- An outer guard for the running gear of a tracked robot, inside the loop of the rubber belt.
- Datum: on the ground under the drive sprocket's axle; lengths forward, heights up, in mm.
- The track frame has M5 threads at (210, 150), (435, 128) and (663, 112). Spacers hold the guard 10 mm off the frame.
- Road wheel axles are at (200, 77), (490, 77) and (705, 77), and rise up to 19 mm on their springs. The rear and middle ones must stay visible for checks.
- The belt's inner face is 27 above the ground and rises with the wheels. At the front it runs round an idler of radius 68 at (815, 190), which can be moved 40 back once the guard is off.
- Knocks from rubble, mud, water.
- 80 a year, for left and right.

Rubble should glance off, and the guard must come off easily for work on the tensioner. A flat 3 mm sheet of 5052-H32 on three screws does both. Being flat, one cutting program serves left and right.

The outline is the line round three circles of 55, 70 and 68 mm radius, so outside the notches there is no corner for debris to catch. It is 863 mm long. Its lower edge is 62 mm above the ground. With a wheel fully up, the belt's inner face comes to 27 + 19 = 46 mm, which leaves 16 mm. The belt comes closest on its slope up to the idler: 11 mm from the guard at rest, and 6 mm with the front wheel fully up.

Two round-ended notches, 52 mm wide, reach up to 114 mm in front of the rear and middle axles, so their screws can be checked with the guard on. The front axle stays covered.

The laser cuts the sheet with its three 5.5 mm holes. The edges are broken on both faces before powder coating.

CAD program (FreeCAD, mm):

```python
"""Side plate. x runs forward from a point 405 mm in front of the brief's datum, y up from the ground, z through the sheet."""

import math
import FreeCAD as App
import Part
from FreeCAD import Vector

CLEAR = {3: 3.4, 4: 4.5, 5: 5.5, 6: 6.6, 8: 9, 10: 11, 12: 13.5, 16: 18}  # ISO 273 medium, except M16, where that is 17.5


def polar(radius, degrees):
    return radius * math.cos(math.radians(degrees)), radius * math.sin(math.radians(degrees))


SIDE_PLATE_T = 3
SIDE_PLATE_ROUNDS = [(-375, 117, 55), (290, 132, 70), (365, 167, 68)]
SIDE_PLATE_SCREWS = [(-195, 150), (30, 128), (258, 112)]
ROAD_Y = (-205, 85, 300)


def band(rounds):
    """The closed line round circles (u, v, radius), which are listed anticlockwise."""
    pairs = list(zip(rounds, rounds[1:] + rounds[:1]))
    normals = [math.degrees(math.atan2(b[1] - a[1], b[0] - a[0]) - math.acos((a[2] - b[2]) / math.dist(a[:2], b[:2]))) for a, b in pairs]
    edges = []
    for k, (a, b) in enumerate(pairs):
        on = lambda circle, angle: Vector(circle[0], circle[1], 0) + Vector(*polar(circle[2], angle), 0)
        wrap = (normals[k] - normals[k - 1]) % 360
        edges += [
            Part.Arc(on(a, normals[k - 1]), on(a, normals[k - 1] + wrap / 2), on(a, normals[k])).toShape(),
            Part.LineSegment(on(a, normals[k]), on(b, normals[k])).toShape(),
        ]
    return edges


def band_face(rounds):
    """The face inside that line."""
    return Part.Face(Part.Wire(band(rounds)))


def holes(shape, d, places, reach=60):
    """Through holes along the z of each place."""
    return shape.cut([Part.makeCylinder(d / 2, 2 * reach, Vector(x, y, -reach)) for x, y in places])


bottom = SIDE_PLATE_ROUNDS[0][1] - SIDE_PLATE_ROUNDS[0][2]
thickness = Vector(0, 0, SIDE_PLATE_T)
plate = band_face(SIDE_PLATE_ROUNDS).extrude(thickness)
for y in ROAD_Y[:2]:
    # Upright slot, 104 x 52 overall
    plate = plate.cut(band_face([(y, bottom - 26, 26), (y, bottom + 26, 26)]).extrude(thickness))
plate = holes(plate, CLEAR[5], SIDE_PLATE_SCREWS)

result = plate.removeSplitter()
Part.show(result)
```
